At the tip of a research arm's forearm, this part carries an exchangeable tool plate and keeps it from turning. The forearm ends in a flat bar face 18 mm wide and 30 mm long, with an M6 thread in the middle and M3 threads 10.5 mm to each side along its length; the tool plate is 49.98 mm in diameter, is clocked by a 4 mm dowel 18 mm from the axis across the bar, and is drawn up by one M6 screw that passes through this part into the bar. With 467 N sideways on the tool face, 13.5 mm in front of the bar, it has to stay put. Two are made a year, for a clean laboratory.

The bar is narrow, so the flange must not rely on small screws for its angle. A slot 18.1 mm wide and 1.5 mm deep across the back fits over the bar and clocks it. Two countersunk M3 screws hold it there when the tool plate is off.

In front, a pocket of 50 mm to H7, 4 mm deep, centres the tool plate. The floor is 5 mm thick, or 3.5 mm over the slot, and has a 6.6 mm hole for the main screw. The sideways load tilts the joint by only 467 × 0.0135 = 6.3 N m. The dowel hole lies outside the slot, where the full 5 mm grips the pin.

At 63 mm outside, a 6.5 mm rim stands round the pocket. It is turned from 6061, slotted by milling and anodised.

The part in build123d (millimetres):

```python
"""Tool flange."""

import math
from dataclasses import dataclass
from typing import NamedTuple
from build123d import *

FORE_L = 336
EDGE = 0.5
TIGHT = -0.02
PITCH = {2.5: 0.45, 3: 0.5, 4: 0.7, 5: 0.8, 6: 1}
CORE = {2.5: 2.05, 3: 2.5, 4: 3.3, 5: 4.2, 6: 5}
CLEAR = {2.5: 2.9, 3: 3.4, 4: 4.5, 5: 5.5, 6: 6.6, 8: 9}
COUNTERBORE = {2.5: 5, 3: 6.5, 4: 8, 6: 11}
SUNK_HEAD = 2.24  # ISO 10642, times the thread
POINT = 140  # carbide drills
DOWEL_D = 4
HAT_T = 3
CAM_SINK = 3.5
BRAKE_L = 11
MOUNT_T = 4
READER_T = 1.6
BOARD_BACK = 26
PAD_T = 1
CHORD_T = 4.5
TIP_BAR_X = 314
TIP_SLOT = 1.5
TIP_SCREW_Y = 10.5
TOOL_FLANGE_D, TOOL_FLANGE_T, TOOL_FLANGE_X, TOOL_SEAT, TOOL_DOWEL_X = 63, 9, 321, 4, 18
TOOL_D = 50


@dataclass(frozen=True)
class Joint:
    """One size of joint. z runs along the axis toward the output, from the face that is bolted to the mount"""
    size: int
    ring_d: float  # crossed roller bearing
    ring_l: float
    race_d: float
    ring_bore: float
    seal_d: float
    bolt: float
    bolt_pcd: float
    mount_bore: float
    pitch_d: float  # strain wave set
    hat_bore: float
    spline_d: float
    spline_z: float
    spline_pcd: float
    flange_d: float  # output flange
    flange_z: float
    link_screw: float
    link_pcd: float
    stator_d: float  # motor
    stator_bore: float
    stack: float
    stator_l: float
    wall_z: float
    shield_z: float  # rear face of the end shield
    housing_d: float
    rear_bore: float
    shield_pcd: float
    cap_pcd: float

    @property
    def front_z(self):
        return -self.ring_l - HAT_T

    @property
    def stack_z(self):
        return self.wall_z - 1 - (self.stator_l - self.stack) / 2

    @property
    def clip_z(self):
        return self.spline_z - CAM_SINK

    @property
    def board_z(self):
        return self.shield_z - BOARD_BACK

    @property
    def cap_z(self):
        return self.board_z - PAD_T

    @property
    def reader_z(self):
        return self.shield_z - BRAKE_L - MOUNT_T - READER_T


SMALL = Joint(size=20, ring_d=90, ring_l=14, race_d=69, ring_bore=54, seal_d=76, bolt=3, bolt_pcd=83, mount_bore=76,
              pitch_d=51, hat_bore=68, spline_d=70, spline_z=7, spline_pcd=61.5, flange_d=74, flange_z=14, link_screw=4, link_pcd=42,
              stator_d=69, stator_bore=44, stack=10, stator_l=17, wall_z=-19, shield_z=-42, housing_d=90, rear_bore=80, shield_pcd=74.5, cap_pcd=85)


def between(corners, x):
    (x0, y0), (x1, y1) = next(pair for pair in zip(corners, corners[1:]) if x <= pair[1][0])
    return y0 + (y1 - y0) * (x - x0) / (x1 - x0)


class Link(NamedTuple):
    """A lattice link: x along it from the axis that carries it, z along that axis."""
    joint: Joint
    width: float
    web: float
    edge: list  # outer face of a chord
    chord: list  # its thickness
    nodes: list  # where the diagonals meet the chords
    node_r: float
    corner_r: tuple  # of the channel, at the hub and at the far end
    head_sink: float

    def height(self, x):
        return between(self.edge, x)

    def rise(self, x):
        """Inner face of a chord."""
        return self.height(x) - between(self.chord, x)

    @property
    def hub_r(self):
        return self.edge[0][1]

    @property
    def channel(self):
        return (self.width - self.web) / 2

    @property
    def crossings(self):
        rise = [self.rise(x) for x in self.nodes]
        return [a + (b - a) * p / (p + q) for a, b, p, q in zip(self.nodes, self.nodes[1:], rise, rise[1:])]


FORE = Link(SMALL, 18, 3, edge=[(0, 32), (256, 31), (287, 26.5), (TIP_BAR_X, 15), (TOOL_FLANGE_X + TIP_SLOT, 15)], chord=[(0, 6.5), (121, CHORD_T), (FORE_L, CHORD_T)],
            nodes=[36, 77, 121, 178, 235, 287], node_r=4.5, corner_r=(8, 4), head_sink=12)


class Holes(NamedTuple):
    """A pattern of like holes. They start on "face" and run against its normal."""
    name: str
    kind: str  # "clear", "counterbore", "countersink", "tap", "ream" or "recess"
    size: float  # the screw, pin or recess
    face: Plane
    spots: list
    depth: float
    blind: bool = False
    sink: float = 0
    play: float = 0

    @property
    def finished_d(self):
        return round(self.size + self.play, 2) if self.kind in ("tap", "ream") else self.drill_d

    @property
    def drill_depth(self):
        return self.depth + (2 * PITCH[self.size] if self.kind == "tap" and self.blind else 0)

    @property
    def drill_d(self):
        if self.kind in ("ream", "recess"):
            return self.size - 0.2 * (self.kind == "ream")
        return (CORE if self.kind == "tap" else CLEAR)[self.size]

    @property
    def places(self):
        return [self.face.location * Pos(x, y) for x, y in self.spots]


def top(z):
    return Plane.XY.offset(z)


def chamfered(profile):
    """(radius, z) corners of a turned profile that is given as (diameter, z) or (diameter, z, chamfer)."""
    corners, out = [Vector(p[0] / 2, p[1]) for p in profile], []
    for k, p in enumerate(profile):
        here, beside = corners[k], (corners[k - 1], corners[(k + 1) % len(corners)])
        out += [here + (q - here).normalized() * p[2] for q in beside] if len(p) > 2 else [here]
    return [(round(q.X, 4), round(q.Y, 4)) for q in out]


def half_section(profile):
    with BuildSketch(Plane.XZ) as sketch:
        Polygon(*chamfered(profile), align=None)
    return sketch.sketch


def hole_tool(h):
    """The room that one hole of a pattern takes."""
    d = h.finished_d
    mouth = {"counterbore": lambda: [(COUNTERBORE[h.size], 0), (COUNTERBORE[h.size], -h.sink), (d, -h.sink)],
             "countersink": lambda: [(SUNK_HEAD * h.size, 0), (d, -(SUNK_HEAD * h.size - d) / 2)]}.get(h.kind, lambda: [(d, 0)])()
    cone = h.drill_d / 2 / math.tan(math.radians(POINT / 2))
    floor = [(h.drill_d, -h.depth), (h.drill_d, -h.drill_depth), (0, -h.drill_depth - cone)] if h.blind else [(0, -h.depth)]
    with BuildPart() as tool:
        revolve(half_section(list(dict.fromkeys([(0, 0), *mouth, (d, -h.depth), *floor]))), Axis.Z)
    return tool.part


def drill(*patterns):
    for h in patterns:
        tool = hole_tool(h)
        with Locations(*h.places):
            add(tool, mode=Mode.SUBTRACT)


TIP_SPOTS = [(0, TIP_SCREW_Y), (0, -TIP_SCREW_Y)]
TOOL_FLOOR = TOOL_FLANGE_T - TOOL_SEAT
TIP_SLOT_W = FORE.width + 0.1
TOOL_FLANGE_PROFILE = [(CLEAR[6], 0), (TOOL_FLANGE_D, 0, 1), (TOOL_FLANGE_D, TOOL_FLANGE_T, 1), (TOOL_D, TOOL_FLANGE_T, EDGE), (TOOL_D, TOOL_FLOOR), (CLEAR[6], TOOL_FLOOR)]
TOOL_FLANGE_DRILLING = [Holes("tip screws", "countersink", 3, top(TOOL_FLOOR), TIP_SPOTS, TOOL_FLOOR),
                        Holes("clocking dowel", "ream", DOWEL_D, top(TOOL_FLOOR), [(TOOL_DOWEL_X, 0)], TOOL_FLOOR, play=TIGHT)]

with BuildPart() as flange:
    revolve(half_section(TOOL_FLANGE_PROFILE), Axis.Z)
    Box(TIP_SLOT_W, TOOL_FLANGE_D, TIP_SLOT, align=(Align.CENTER, Align.CENTER, Align.MIN), mode=Mode.SUBTRACT)  # clocks it on the tip bar
    drill(*TOOL_FLANGE_DRILLING)

result = flange.part
```
